Two sliding followers press on the lobed rotor of a switch, and so hold it at on and off. Design the follower. Sizes in mm, measured outward from the rotor's axis.

- The rotor is acetal. Its lobes are shaped for a follower tip of 1.2 radius, whose centre moves between 9.2 and 12.7.
- The lobes press at up to 38° from the follower's line of travel.
- Channel: 8.5 wide and 8.6 deep, from 11.2 outward, closed by a wall at 26.4.
- Spring between follower and wall: 6.6 outside diameter, 1 wire, 10.3 long when solid. It needs 15.0 of length at rest and gives 36 N there, 60 N at full lift.
- Follower and spring go into the channel together, squeezed.
- Greased; 50,000 switching cycles.
- 400,000 a year.

A small greased follower that rubs on acetal can be plain PA6, moulded. The nose lies wholly in one half of the mould, so no seam touches the rotor.

The body is 8.3 mm square, with 0.1 mm of clearance on each side of the channel. It reaches 13 mm behind the nose's centre, so about 11 mm stays guided at both ends of the stroke and the slanting push does not cock it. At full lift its tail stops 0.7 mm short of the wall.

The nose is a wedge of 100° with the 1.2 mm tip radius. Its flat sides would touch only at 40° from the line of travel, and the lobes press at 38° at most, so contact stays on the round.

A bore of 6.8 to 7 mm holds the spring over most of its length and keeps the pair together during assembly. Its seat is 2.2 mm behind the nose's centre, which gives the spring its 15 mm. The walls beside the bore come down to about 0.65 mm.

The part in CadQuery (millimetres):

```python
"""Detent slider. The origin is the centre of the nose's round, and z runs outward, away from the rotor."""

from math import cos, radians, sin, sqrt, tan
import cadquery as cq

DRAFT = 0.5
CREST = 43.5  # degrees that the rotor turns from off until a lobe's crest meets the nose
CASE = 56
CASE_WALL = 1.6
CASE_ROOM = CASE - 2 * CASE_WALL
OFF_FLANK = (4.6, 35, 8.2)
NOSE_R = 1.2
NOSE_ANGLE = 50
SLIDER_W, SLIDER_L, SLIDER_SEAT = 8.3, 13, 2.2  # lengths count from the centre of the nose


def facing_down(z):
    return cq.Plane(origin=(0, 0, z), xDir=(1, 0, 0), normal=(0, 0, -1))


def polar(r, angle):
    return r * cos(radians(angle)), r * sin(radians(angle))


def flank_at(flank, turned, beyond):
    """The distance from the axis to a point that lies so far beyond a flank, when the lobe is turned aside."""
    offset, angle, radius = flank
    along, across = polar(offset, angle + turned)
    return along + sqrt((radius + beyond) ** 2 - across ** 2)


SLIDER_REST = flank_at(OFF_FLANK, CREST, NOSE_R)
DETENT_SPRING = (1, 6.6, 8.25, 20.1, CASE_ROOM / 2 - SLIDER_REST - SLIDER_SEAT)
width = SLIDER_W
length = SLIDER_L
seat = SLIDER_SEAT
spring = DETENT_SPRING

point = NOSE_R / sin(radians(NOSE_ANGLE))
half_width = (length + point) * tan(radians(NOSE_ANGLE))
nose_x, nose_z = polar(NOSE_R, -NOSE_ANGLE)

nose = (
    cq.Workplane("XZ")
    .moveTo(nose_x, nose_z)
    .lineTo(half_width, length)
    .lineTo(-half_width, length)
    .lineTo(-nose_x, nose_z)
    .threePointArc((0, -NOSE_R), (nose_x, nose_z))
    .close()
    .extrude(width, both=True)
)
bore = cq.Solid.makeCone(
    spring[1] / 2 + 0.1, spring[1] / 2 + 0.2, length - seat, pnt=cq.Vector(0, 0, seat)
)
slider = (
    cq.Workplane(facing_down(length))
    .placeSketch(cq.Sketch().rect(width, width).vertices().fillet(0.8))
    .extrude(length + point, taper=DRAFT)
    .intersect(nose)
    .cut(cq.Workplane(obj=bore))
)

result = slider
```
